A servo reads its position from a sensor whose shaft must turn with the output, without any play. This part joins the two. Heights in mm from its lower face.
- Output shaft: brass, pocket 3.0 across, from 0.1 to 5.3, with a 1.6 hole in the middle of its roof.
- Sensor shaft: hardened, 1.5 across, ends at 4.5; one flat from 1.1 up, leaving 1.2 across. It is pushed in last, greased, with 80 N at most.
- A 1.0 pin already stands in the pocket at height 2.8, its end 1.1 from the axis, on the flat's side. The angle between pin and flat must always come out the same.
- A gear turns on the sensor shaft just below and may rub on the lower face.
- Side load: 31 N on the sensor shaft, 4.1 below the lower face.
- 100,000 a year.

No play and a limited push call for a material that gives a little, so the coupler is a moulded acetal bush. Acetal also slides well on the gear below.

It is 3.04 mm across and pressed into the 3.0 mm pocket. That squeezes the bore, so I mould it at 1.53 mm and expect it to close to 1.49 mm, just tight on the shaft. The flat closes to a grip of 0.03 mm. Both sizes hang on how far the bore really closes, so the core pin is to be tuned on first shots.

The bush is 5.3 mm long and fills the pocket, because the side load tries to tilt the sensor shaft in it. A groove on the outside, open at the top, slides past the pin, so it fits one way only. The groove lies over the flat, where 0.6 mm of wall remains; elsewhere it would be under 0.3 mm. A 0.6 mm cap closes the top and takes the gate under the roof's hole.

The model, in build123d:

```python
"""Sensor coupler. A capped bush; its mouth's face, on z = 0, bears on the gear below. The bore's flat and the groove for the stop pin are on +X, so it fits one way only."""

from build123d import *

DECK_Z = 14.55
BREAK, LEAD_IN = 0.1, 0.3
SHORT_LEAD_IN = 0.2                         # where the seat is under 1 long, or its wall too thin for more
FACE_1 = 0.8
FACE_2 = 0.8
FACE_3 = 1.2
FILM, WHEEL_GAP = 0.05, 0.4
PAD_H = 0.2
GEAR_1_Z = DECK_Z + PAD_H + FILM
GEAR_2_Z = GEAR_1_Z + FACE_1 + WHEEL_GAP
GEAR_3_Z = GEAR_2_Z + FACE_2 + WHEEL_GAP
OUTPUT_Z = GEAR_3_Z + FACE_3 + WHEEL_GAP
COUPLER_Z = OUTPUT_Z - 0.1
PIN_D = 1.0
POT_SHAFT_D = 1.5
STOP_PIN_L = 3.5
STOP_PIN_REACH = 4.6
STOP_PIN_Z = 21.5
POCKET_D, POCKET_L = 3.0, 5.2
COUPLER_L, COUPLER_CAP = OUTPUT_Z + POCKET_L - COUPLER_Z, 0.6
COUPLER_PRESS, ROUND_GRIP, FLAT_GRIP = 0.04, 0.01, 0.03
BORE_CLOSURE = COUPLER_PRESS                            # the bush's bore is moulded so much wider, and closes to its grip as the bush is pressed in
POT_SHAFT_TOP, POT_FLAT, POT_FLAT_L = 23.2, 1.2, 3.4    # POT_FLAT: across the D
BASE = (Align.CENTER, Align.CENTER, Align.MIN)


def edges_at(part, z):
    return part.edges().filter_by(lambda e: abs(e.bounding_box().min.Z - z) < 1e-3 and e.bounding_box().size.Z < 1e-3)


outside, bore, depth = (POCKET_D + COUPLER_PRESS) / 2, (POT_SHAFT_D - ROUND_GRIP + BORE_CLOSURE) / 2, COUPLER_L - COUPLER_CAP
flat, flat_z = POT_FLAT - POT_SHAFT_D / 2 - FLAT_GRIP + BORE_CLOSURE / 2, POT_SHAFT_TOP - POT_FLAT_L + 2 * BREAK - COUPLER_Z
with BuildPart() as coupler:
    Cylinder(outside, COUPLER_L, align=BASE)
    chamfer(edges_at(coupler, COUPLER_L), LEAD_IN)
    with BuildPart(mode=Mode.SUBTRACT):
        Cylinder(bore, depth, align=BASE)
        Cone(bore + SHORT_LEAD_IN, bore, SHORT_LEAD_IN, align=BASE)
        with BuildSketch(Plane.XZ):
            Polygon((flat + 2 * LEAD_IN, flat_z - LEAD_IN), (flat + 2 * LEAD_IN, depth), (flat, depth), (flat, flat_z + LEAD_IN), align=None)
        extrude(amount=POT_SHAFT_D, both=True, mode=Mode.SUBTRACT)
    with Locations((STOP_PIN_REACH - STOP_PIN_L - FILM, 0, STOP_PIN_Z - PIN_D / 2 - BREAK - COUPLER_Z)):
        Box(PIN_D, PIN_D, COUPLER_L, align=(Align.MIN, Align.CENTER, Align.MIN), mode=Mode.SUBTRACT)

result = coupler.part
```
